The motor and rotor of a benchtop centrifuge hang on three rubber mounts that lie like spokes, and this part joins the motor to them. Its flat upper face carries a 2 mm stop plate and then the motor, held by three M4 screws from below on a 38 mm circle at 60, 180 and 300°; the mounts point outward at 0, 120 and 240°, their axes 10 mm below that face, their 10 mm wide ends 19 mm from the rotor axis, each with a 10 mm long M4 stud pointing inward, and the chassis lies 20 mm below the face. We need 4,000 a year for rooms at 5 to 40 °C, and a forgotten tube pulls sideways with at most 0.025 x 147² x 0.07 = 38 N before the drive cuts out.

Three screws and three mounts alternate every 60°, so the plate is a triangle: screws in the corners, a mount on each side. Laser-cut 2 mm galvanised steel with three lugs bent down gives both directions of face in one piece.

The corners are rounded at 5.5 mm about the screw holes, which leaves 3.3 mm of steel round each. The sides lie 15 mm from the axis; a bend of 2 mm inner radius brings the lug's outer face to 19 mm, where the mount begins.

Each lug is 14 mm wide and 17 mm deep, which keeps it 3 mm above the chassis. If one lug took the whole 38 N, it would see 38 x 9 / 9.3 = 37 N/mm² at the bend, little for steel. Its 5.4 mm hole takes an M4 clinch nut on the inner face, so a mount that pulls outward seats the nut. Such a nut needs 6.9 mm from its centre to the edge of the sheet, or the edge can bulge and the nut lose grip. The lug gives it 7 mm at the sides and at the end; one 12 mm wide and 16.4 mm deep would leave only 6 and 6.4 mm. These holes are drilled in a jig after bending, so that bending errors don't shift the mount axes.

The part in build123d (millimetres):

```python
"""Motor plate, drawn upside down: z = 0 is its upper face, and the lugs rise from it."""

from math import cos, radians, sin
from build123d import *

PLATE_T = 2
MOUNT_R = 19
MOUNT_RISE = 10
MOUNT_ANGLES = (0, 120, 240)
LUG_W = 14  # an M4 clinch nut needs 6.9 mm from its centre to the sheet's edge
CLINCH_M4 = 5.4
MOTOR_PCD = 38


def polar(r, angles):
    return [(r * cos(radians(a)), r * sin(radians(a))) for a in angles]


MOTOR_LUGS = [Rot(Z=a - 90) * Pos(Y=MOUNT_R) for a in MOUNT_ANGLES]
MOTOR_SCREWS = polar(-MOTOR_PCD / 2, MOUNT_ANGLES)


def upstand(outline, width, t, radius=None):
    """A flange bent up from sheet that lies on z = 0; its outer face is y = 0."""
    outer = (radius or t) + t
    with BuildPart() as bend:
        with BuildSketch(Plane.XZ.offset(outer)):
            Rectangle(width, t, align=(Align.CENTER, Align.MIN))
        revolve(axis=Axis((0, -outer, outer), (1, 0, 0)), revolution_arc=90)
        extrude(Plane.XZ * outline, t)
    return bend.part


def lug(width, reach, hole, t):
    with BuildSketch() as outline:
        with Locations((0, 2 * t)):
            Rectangle(width, reach + width / 2 - 2 * t, align=(Align.CENTER, Align.MIN))  # as much sheet beyond the hole as beside it
        fillet(outline.vertices().group_by(Axis.Y)[-1], 5)
        with Locations((0, reach)):
            Circle(hole / 2, mode=Mode.SUBTRACT)
    return outline.sketch


def motor_seat():
    inradius = MOUNT_R - 2 * PLATE_T
    with BuildSketch() as seat:
        RegularPolygon(inradius, 3, major_radius=False, rotation=60)
        fillet(seat.vertices(), inradius - MOTOR_PCD / 4)
        with Locations(*MOTOR_SCREWS):
            Circle(2.15, mode=Mode.SUBTRACT)
    return seat.sketch


def mount_lug():
    return lug(LUG_W, MOUNT_RISE, CLINCH_M4, PLATE_T)


with BuildPart() as plate:
    extrude(motor_seat(), PLATE_T)
    with Locations(*MOTOR_LUGS):
        add(upstand(mount_lug(), LUG_W, PLATE_T))

result = plate.part
```
